Two of these contacts sit under the nose of a robot vacuum and meet the dock's sprung contacts, which slide on from the front. Each robot takes two, so 120,000 a year.

Datum: the pad's centre on the underside of the plastic floor.

- The floor is 3 mm thick. It has two slots, 1.1 long fore and aft and 5.3 wide, centred 7.95 ahead of and behind the datum.
- The datum lies 103 mm ahead of the robot's middle and 40 mm to the side. Farther than 118 mm from that middle the floor's underside rises by 0.42 mm per mm; its inner face rises by 0.37 mm per mm from 117.4 mm out. The slots are cut up to 3.5 mm above the datum.
- The dock can be 7 mm off to either side and in depth.
- A lead is soldered to the contact inside the floor.

It carries 19 V at about 0.6 A. The robot also mops, so the contact gets damp. It must not work loose over years of docking.

The contact has to conduct, take solder, bend sharply and stay clean in the damp. Brass C260, 0.4 mm thick and nickel plated, does all four. At 120,000 a year it is blanked and bent in a stamping tool.

The face is 14.4 × 15 mm, which covers the dock's 7 mm of error each way. At front and back a 5 mm wide tab bends up, with a 0.9 mm outer radius. These bends face the way the dock's contacts come, so those within 2.5 mm of the pad's middle ride up on a round edge; farther out they meet the sheet's 0.4 mm edge.

The tabs pass through the slots and are folded inward by 3 mm, 2.4 mm of it over the floor. That grips the 3 mm floor between face and tabs without a screw or adhesive, and gives the lead a flat place for solder.

With its datum 103 mm ahead of the robot's middle, the contact does not seat. The floor rises away from the face's front outer corner and leaves up to 0.6 mm open, where a dock contact can catch and pry it loose. Inside, the floor rises up to 0.3 mm into the front fold, and a skin up to 0.2 mm thick closes part of the front slot. So the floor's designer is asked to move the slots of both contacts 2 mm back, which puts the datum 101 mm ahead of the middle, and the dock's designer to move its contacts by as much, so that the face still covers the 7 mm of error. The contact needs both moves.

The face's corner then lies 117.7 mm from the middle, on the flat underside. The front fold bears on the floor out to 116.4 mm, where the inner face is flat too. At the slot's far corner, 117.5 mm out, that face has risen by less than 0.1 mm, so the cut to 3.5 mm opens the whole slot. The contact is drawn from its datum and keeps its shape.

CAD program (CadQuery, mm):

```python
"""Charging pad. Two tabs pass through the floor and are folded over inside it.."""

import cadquery as cq

FLOOR_T = 3
PAD_SIZE = 15
PAD_T = 0.4
PAD_TAB_W = 5
PAD_BEND_R = 0.5
PAD_FOLD = 3

t, r, x = PAD_T, PAD_BEND_R, PAD_SIZE / 2 + PAD_BEND_R

tab = (
    cq.Workplane("XZ")
    .moveTo(x - 2, -t)
    .lineTo(x - r, -t)
    .tangentArcPoint((x + t, r), relative=False)
    .lineTo(x + t, FLOOR_T - r)
    .tangentArcPoint((x - r, FLOOR_T + t), relative=False)
    .lineTo(x - PAD_FOLD, FLOOR_T + t)
    .lineTo(x - PAD_FOLD, FLOOR_T)
    .lineTo(x - r, FLOOR_T)
    .tangentArcPoint((x, FLOOR_T - r), relative=False)
    .lineTo(x, r)
    .tangentArcPoint((x - r, 0), relative=False)
    .lineTo(x - 2, 0)
    .close()
    .extrude(PAD_TAB_W / 2, both=True)
)

contact = (
    cq.Workplane("XY")
    .workplane(offset=-t)
    .rect(PAD_SIZE - 0.6, PAD_SIZE)
    .extrude(t)
    .edges("|Z")
    .fillet(1.5)
    .union(tab)
    .union(tab.mirror("YZ"))
)

result = contact
```
